Design the door of a weatherproof cabinet, 600 mm wide and 400 mm high, through which an operator reads a 14 inch laptop with a 340 × 235 mm lid. The door may take up 27 mm of depth in front of the cabinet, 2 mm of it the gap at the seam. From the centre of its face, seen from outside: two weld-on hinges sit on the right edge, 130 mm above and below the middle; a quarter-turn lock with a 19 mm body goes at 260 mm left, mid-height; a stay bracket is screwed on with two M4 screws 77 and 113 mm left, 178 mm up. A clear pane is glued in behind. A frame carrying the soft seal is welded inside. The door opens 70 degrees. Twelve are needed a year.

A flat sheet of this size would flex against the soft seal, so I fold all four edges back by 25 mm. The tray is then stiff at 1.9 mm thickness, and the folds give the hinges an edge to be welded to and the seal's frame a place to sit. DC01 folds to a tight inside radius, here 1.9 mm. Each corner has a small relief so that neighbouring folds don't tear. Left open, each relief would be a slot 3.4 mm wide between the folds, through which rain gets in behind the seal. So before the door is painted, a 25 mm length of 4 mm steel rod is welded into each corner, tight along both folds and the face, and ground to the round of the folds, which leaves it 3 mm thick. The seal's frame is notched at its corners, as its twin in the cabinet must be, and leaves four gaps beside the folds, each 28 mm long and 2.1 mm wide, where rain would also pass the seal. After painting, a bead of polyurethane sealant all round the frame closes them.

The window is 420 × 295 mm, larger than the screen all round so that it can be read at an angle. It leaves 90 mm of sheet at each side, enough for the lock and the pane's glued border. It sits 5 mm above the middle.

A 19.2 mm hole takes the lock. Two 5.4 mm holes take M4 clinch nuts for the stay bracket, since the sheet is too thin to tap. Everything is laser-cut before folding.

CAD program (FreeCAD, mm):

```python
"""Door. Its face is z = 0 and its edges point to the cabinet; y runs down."""

import FreeCAD as App
import Part
from FreeCAD import Vector

T2 = 1.9
CLINCH = {4: 5.4, 6: 8.7}
CABINET = (600, 400, 400)
CABINET_X = 80
DOOR_DEPTH = 25
WINDOW = (420, 295)
WINDOW_LIFT = 5
LOCK_X = -180
STAY_TO = (-15, 342)
UP = Vector(0, 0, 1)


def pierce(d, depth, places):
    return [Part.makeCylinder(d / 2, depth, Vector(x, y, z - depth)) for x, y, z in places]


def block(x0, x1, y0, y1, z0, z1, radius):
    """A block between six faces, with its upright edges rounded."""
    box = Part.makeBox(x1 - x0, y1 - y0, z1 - z0, Vector(x0, y0, z0))
    upright = [e for e in box.Edges if abs(e.CenterOfMass.z - (z0 + z1) / 2) < 1e-6]
    return box.makeFillet(radius, upright)


def folded_u(width, height, t, radius, length):
    """Sheet folded to a U, its back on z = 0 and its legs up; sizes are outside."""

    def rounded(w, z, r):
        box = Part.makeBox(w, length, height - z, Vector(-w / 2, -length / 2, z))
        bends = [e for e in box.Edges
                 if abs(e.CenterOfMass.z - z) < 1e-6 and abs(e.CenterOfMass.x) > w / 4]
        return box.makeFillet(r, bends)

    return rounded(width, 0, radius + t).cut(rounded(width - 2 * t, t, radius))


def folded_tray(width, depth, height, t):
    """Sheet with four edges folded up, and a relief in each corner."""
    corner = 2 * t + 0.5
    return [folded_u(width, height, t, t, depth - 2 * corner),
            folded_u(depth, height, t, t, width - 2 * corner).rotated(Vector(0, 0, 0), UP, 90)]


def corner_welds(width, depth, height, t):
    """They close the reliefs of a folded tray: a 4 mm rod in each, welded in and ground to the round of the folds."""
    relief, wall = 2 * t + 0.5, 3  # the wall is what grinding leaves of the rod
    corners = [(0, 0), (relief - 2 * t, 0), (relief - 0.65 * t, 0.65 * t), (relief, 2 * t), (relief, height),
               (relief - wall, height), (relief - wall, 2 * t), (0, 2 * t)]
    section = Part.Face(Part.makePolygon([Vector(x, 0, z) for x, z in corners + corners[:1]]))
    weld = section.revolve(Vector(0, 0, 0), UP, 90)
    welds = []
    for k, (i, j) in enumerate(((1, 1), (-1, 1), (-1, -1), (1, -1))):
        x, y = i * (width / 2 - relief), j * (depth / 2 - relief)
        welds.append(weld.rotated(Vector(0, 0, 0), UP, 90 * k).translated(Vector(x, y, 0)))
    return welds


sheet = folded_tray(CABINET[0], CABINET[2], DOOR_DEPTH, T2)
welds = corner_welds(CABINET[0], CABINET[2], DOOR_DEPTH, T2)
door = sheet[0].multiFuse(sheet[1:] + welds).removeSplitter()

cuts = [block(-WINDOW[0] / 2, WINDOW[0] / 2, -WINDOW[1] / 2 - WINDOW_LIFT, WINDOW[1] / 2 - WINDOW_LIFT, 0, T2, 2)]
cuts += pierce(19.2, T2, [(LOCK_X - CABINET_X, 0, T2)])
cuts += pierce(CLINCH[4], T2, [(STAY_TO[0] - CABINET_X + s * 18, 22 - CABINET[2] / 2, T2) for s in (1, -1)])

result = door.cut(cuts)
Part.show(result)
```
